A robot's cast forearm slides over the drive that rolls it, and nobody can reach the drive's screws afterwards. This part joins the two. Heights are from the forearm's root face.

- Forearm: bore 86 mm, 66 mm deep, ending at a shoulder. Six countersunk holes for M5 screws, tightened to 6 N m, at 15 and 60 mm, each at 225°, 270° and 315°.
- Drive: 70 mm across from 4 mm up to a flange whose back bears at 48.5 mm. Behind that its body is 55.9 mm across.
- In front, the drive's output disc, 83 mm across, is screwed to the elbow. Its screw heads reach up to 6 mm and out to 82 mm across, and turn against the forearm.
- Eight M3 screws on a 62 mm circle, at 30° steps without 0°, 90°, 180° and 270°, and two 3 mm pins at 15° and 165°, pass the flange.
- Motor leads run along the drive's body at 270°.
- Load: 140 N m of tilting, and 60 N m of twist when the brake closes.
- 300 a year.

A sleeve screwed to the drive first, and clamped in the forearm afterwards, solves the access. It is turned from 6061-T6, 85.88 mm outside and 58 mm long. It starts at 8 mm, 2 mm clear of the turning screw heads.

An inner bulkhead 6 mm thick with a 56 mm bore takes the drive's flange; the bores on either side are 71 mm. A notch 9 mm wide lets the bulkhead pass over the leads.

The outside is relieved to 76 mm between 22 and 46 mm, which leaves two lands. One row of M5 threads sits in each. All six screws pull toward the same side, so both lands are drawn hard against the bore despite the 0.12 mm of play. Each screw pulls about 6 kN, which adds up to 6 x (1 + 2 x 0.71) = 14.5 kN a row. The tilting moment needs 140 / 0.045 = 3.1 kN.

CAD program (build123d, mm):

```python
"""Drive ring."""

from collections import namedtuple
from dataclasses import dataclass, replace
from math import cos, radians, sin
from build123d import *

GAP = 1  # between two links, closed by a seal
SEAT = 4  # depth of the recess that centres a torque sensor
EDGE = 0.4  # lead-in chamfer of turned pieces
RING_D, RING_FROM, RING_TO, RING_WAIST = 86, 8, 66, (76, 22, 46)  # the sleeve that carries drive 4 in the forearm; its waist: diameter, from, to
RING_ROWS, RING_ANGLES, RING_PLAY = (15, 60), (225, 270, 315), 0.12  # all six screws pull one way, and so clamp both its lands to the bore
PCB, POST, BRACKET_H = 1.6, 8, 9
PITCH = {2.5: 0.45, 3: 0.5, 4: 0.7, 5: 0.8, 6: 1, 8: 1.25}
CLEAR = {2.5: 2.7, 3: 3.4, 4: 4.5, 5: 5.5, 6: 6.6, 8: 9}
FRONT = -GAP - SEAT  # the torque sensor's outer face
BALL_W = 7
SEAL_W = 4
PLUG_L = 9
SHIELD_RIM = 1.5
LIP = 2.5
RACE_SEAT = 2
KEEPER_T = 2.5
SHIM = 0.15  # friction shims in the three bolted faces that the gear's torque passes
HUB_L = 5
CODE_T = 1.8
READ_GAP = 1.3
SETTING = 1  # each code ring can slide this far from its place, to be set to the board as built
MOUNT_ANGLES = [30 * k for k in range(12) if k % 3]
RING_PIN_ANGLES = (15, 165)
LEAD_ANGLE = 270
Ribbon, Coil = namedtuple("Ribbon", "d cores"), namedtuple("Coil", "ribbon r turns")
POWER = Ribbon(1.2, 6)
CONTROL = Ribbon(0.8, 6)
SENSOR = Ribbon(0.5, 7)
LANES = {"power": 305, "control": 65, "sensor": 185}  # where each passes the grommets
Stack = namedtuple("Stack", "name reader hole pcd code_d track_d pole")
WRIST_STACK = Stack("wrist", 54, 16, 46, 34.5, 27, 1.5)
Socket = namedtuple("Socket", "r angle height aside", defaults=(0, 0))
Stage = namedtuple("Stage", "name d sockets")
WRIST_STAGE = Stage("wrist", 66, {"bore power": Socket(22, 126, 12, 3.8), "bore control": Socket(25.5, 175, 9, 4.9), "sensor": Socket(14, 25, 7), "motor": Socket(26.5, LEAD_ANGLE),
                                  "brake": Socket(27, 235, 7), "side power": Socket(24, 3), "side control": Socket(25, 49)})


@dataclass(frozen=True)
class Drive:
    size: int  # of the strain wave gear
    ratio: int
    stack: Stack
    stage: Stage
    ring_d: float  # toothed ring, gear case and crossed roller bearing
    ring_pcd: float
    ring_w: float
    bolt: int
    tie: int  # the four screws that keep the cartridge together
    dowel: int
    case_w: float
    case_pilot: float
    cup_d: float
    race_bore: float
    race_pcd: float
    race_bolt: int
    race_split: float
    race_w: float
    sensor_d: float
    sensor_t: float
    lug_pcd: float
    lug: int
    throat: float  # bore of the link that the sensor is screwed to
    hub_d: float
    hub_pcd: float
    spoke_w: float
    slit_w: float
    amp_r: float
    flange_t: float
    bulkhead_t: float
    notch: float  # depth of the leads' way through the bulkhead, which is 2 wider than that
    stator_d: float
    stator_bore: float
    stator_l: float
    turns: float
    motor_d: float
    journal: float
    snap: tuple  # the SW snap ring for this journal: thickness, radial width, groove diameter
    seal_d: float
    shaft_bore: float
    flat: float
    tube_d: float
    tube_seal: tuple  # outer diameter, width
    bush_d: float
    brake_l: float
    brake_pcd: float
    coils: tuple  # of the power, control and sensor leads
    phase_d: float  # a core of the motor's lead
    screws: tuple  # lengths: lug, hub, race, tie, mount
    motor: str
    brake: str
    grams: tuple  # stator core, winding, rotor, brake magnet
    torque: tuple  # N m: lasting (motor x ratio x 0.75, or the gear's own limit if lower) and the controller's peak
    second_row: float = 0  # what a second row of rollers adds to the bearing; all behind it moves back by as much

    label = property(lambda d: f"{d.size} long" if d.second_row else f"{d.size}")
    sensor_back = property(lambda d: FRONT + d.sensor_t)
    race_front = property(lambda d: d.sensor_back - RACE_SEAT)
    race_z = property(lambda d: d.sensor_back + 1)
    case_z = property(lambda d: d.race_z + d.race_w + d.second_row)
    hub_back = property(lambda d: d.case_z - 6)
    ring_z = property(lambda d: d.case_z + d.case_w)
    flange_z = property(lambda d: d.ring_z + d.ring_w)
    bulkhead_z = property(lambda d: d.flange_z + d.flange_t)
    flange_front = property(lambda d: d.flange_z + SHIM)
    flange_back = property(lambda d: d.bulkhead_z - SHIM)
    bulkhead_back = property(lambda d: d.bulkhead_z + d.bulkhead_t)
    tie_seat = property(lambda d: d.flange_back - d.tie - 0.3)
    seal_z = property(lambda d: d.flange_z - LIP)
    cam_z = property(lambda d: d.ring_z + 1)
    cam_back = property(lambda d: d.seal_z - 1)
    nose_z = property(lambda d: d.cam_z - HUB_L)
    tube_seal_z = property(lambda d: d.nose_z - 1 - d.tube_seal[1])
    ball_z = property(lambda d: d.seal_z + SEAL_W + 2)
    floor_z = property(lambda d: d.ball_z + BALL_W)
    stator_z = property(lambda d: d.floor_z + KEEPER_T + 1 + d.turns)
    plug_z = property(lambda d: d.stator_z + d.stator_l + d.turns + 2)
    lead_z = property(lambda d: d.plug_z - 4)
    brake_z = property(lambda d: d.plug_z + PLUG_L + SHIELD_RIM)
    brake_back = property(lambda d: d.brake_z + d.brake_l)
    reader_z = property(lambda d: d.brake_back + POST)
    motor_code_z = property(lambda d: d.reader_z - READ_GAP - CODE_T)
    shaft_end = property(lambda d: d.motor_code_z - SETTING)
    code_z = property(lambda d: d.reader_z + PCB + READ_GAP)
    board_z = property(lambda d: d.reader_z + PCB + POST)
    board_top = property(lambda d: d.board_z + PCB)
    grommet_z = property(lambda d: d.board_top + BRACKET_H - GROMMET_L)
    coil = property(lambda d: dict(zip(LANES, d.coils)))
    ball_d = property(lambda d: d.journal + 12)
    end_d = property(lambda d: d.journal - 1)
    rotor_bore = property(lambda d: d.journal + 2)
    pilot = property(lambda d: d.motor_d + 1)
    hub_bolt = property(lambda d: d.bolt + 1)
    tube_seat = property(lambda d: d.tube_d - 1)
    tube_bore = property(lambda d: d.tube_d - 3)


SMALL = Drive(size=20, ratio=120, stack=WRIST_STACK, stage=WRIST_STAGE, ring_d=70, ring_pcd=62, ring_w=12, bolt=3, tie=3, dowel=3, case_w=10.5, case_pilot=56, cup_d=51,
              race_bore=38, race_pcd=45, race_bolt=3, race_split=53, race_w=11, sensor_d=83, sensor_t=8, lug_pcd=76.5, lug=3, throat=68, hub_d=32, hub_pcd=23.5,
              spoke_w=10, slit_w=3.4, amp_r=28.5, flange_t=6, bulkhead_t=6, notch=7, stator_d=50, stator_bore=33, stator_l=22, turns=3, motor_d=55,
              journal=20, snap=(1.2, 1.75, 19.2), seal_d=26, shaft_bore=15, flat=0.6, tube_d=14, tube_seal=(20, 3), bush_d=16, brake_l=14, brake_pcd=42, phase_d=1.2,
              coils=(Coil(POWER, 4.3, 13), Coil(CONTROL, 2.8, 20), Coil(SENSOR, 1.9, 29)),
              screws=(14, 20, 16, 30, 40), motor="48 V 200 W 0.44 Nm, peak 1.3 Nm", brake="48 V 0.5 Nm", grams=(120, 65, 67, 130), torque=(39, 50))
ROLL = replace(SMALL, second_row=5, race_bolt=4, screws=(14, 25, 16, 30, 40))  # axis 4 carries the forearm's tilting moment, 140 N m at most
GROMMET_L = 5
Z = Vector(0, 0, 1)


def frame(origin, z, x=None):
    return Location(Plane(origin, x_dir=x, z_dir=z))


def polar(r, angle, z=0):
    return Vector(r * cos(radians(angle)), r * sin(radians(angle)), z)


def circle_of(pcd, angles, z=0):
    return [polar(pcd / 2, a, z) for a in angles]


Steps = namedtuple("Steps", "outer inner end")


def contour(steps, edge=EDGE):
    """(radius, z) round the half section, every outer corner chamfered."""
    def side(rows):
        ends = [z for _, z in rows[1:]] + [steps.end]
        return [Vector(d / 2, z) for (d, start), end in zip(rows, ends) for z in (start, end)]
    corners, points = side(steps.outer) + side(steps.inner)[::-1], []
    for before, at, after in zip(corners[-1:] + corners, corners, corners[1:] + corners[:1]):
        a, b = at - before, after - at
        c = min(edge, 0.4 * a.length, 0.4 * b.length)
        points += [at - a.normalized() * c, at + b.normalized() * c] if c and at.X and a.cross(b).Z > 0 else [at]
    return [(p.X, p.Y) for p in points]


def section(points):
    with BuildSketch(Plane.XZ) as half:
        with BuildLine():
            Polyline(*points, close=True)
        make_face()
    return half.sketch


def ring_section(outer, inner, start, end, edge=0):
    return section(contour(Steps([(outer, start)], [(inner, start)], end), edge))


Drilling = namedtuple("Drilling", "at along d depth tap length sink ream flat pitch", defaults=(0, 0, 0, 0, False, 0))


def tapped(at, along, m, thread, pitch=0):
    pitch = pitch or PITCH[m]
    return Drilling(at, along, round(m - pitch, 2), thread + 2.5 * pitch, m, thread, pitch=pitch)


def reamed(at, along, d, depth):
    return Drilling(at, along, round(d) - 0.2, depth + 0.7, length=depth, ream=d)


def cutters(holes):
    solids = []
    for h in holes:
        r, sized = h.d / 2, (h.tap or h.ream) / 2
        wall = [(sized, -0.6), (sized, h.length), (r, h.length)] if sized else [(r, -0.6)]
        if h.sink:
            wall = [(h.sink / 2 + 0.6, -0.6), (r, h.sink / 2 - r)]
        with BuildPart() as cutter:
            revolve(section([(0, -0.6), *wall, (r, h.depth), (0, h.depth)]), Axis.Z)
        solids.append(frame(h.at, h.along) * cutter.part)
    return solids


def ring_pin_holes(d, z, length, play=0.05):
    """For the two pins that clock toothed ring, motor flange and bulkhead to each other."""
    return [reamed(p, Z, d.dowel + play, length + 1) for p in circle_of(d.ring_pcd, RING_PIN_ANGLES, z)]


def lead_notch(d, z):
    """Lets a bulkhead pass over the motor's and the brake's leads."""
    with BuildSketch(Plane.XY.offset(z)) as notch:
        with Locations(polar(d.pilot / 2 - 0.2, LEAD_ANGLE)):
            SlotOverall(2 * d.notch, d.notch + 2, rotation=LEAD_ANGLE)
    return notch.sketch


def bulkhead_holes(d):
    return ([Drilling(p, Z, CLEAR[d.bolt], d.bulkhead_t + 1) for p in circle_of(d.ring_pcd, MOUNT_ANGLES, d.bulkhead_z)]
            + ring_pin_holes(d, d.bulkhead_z, d.bulkhead_t))


DRIVE_RING_STEPS = Steps([(RING_D - RING_PLAY, RING_FROM)], [(ROLL.ring_d + 1, RING_FROM), (ROLL.pilot, ROLL.bulkhead_z), (ROLL.ring_d + 1, ROLL.bulkhead_back)], RING_TO)


def drive_ring_holes():
    return [tapped(polar(RING_D / 2, a, z), polar(-1, a), 5, 10) for z in RING_ROWS for a in RING_ANGLES]


with BuildPart() as ring:
    revolve(section(contour(DRIVE_RING_STEPS)), Axis.Z)
    revolve(ring_section(RING_D, *RING_WAIST), Axis.Z, mode=Mode.SUBTRACT)
    extrude(lead_notch(ROLL, ROLL.bulkhead_z), ROLL.bulkhead_t, mode=Mode.SUBTRACT)
    add(cutters(bulkhead_holes(ROLL) + drive_ring_holes()), mode=Mode.SUBTRACT)

result = ring.part
```
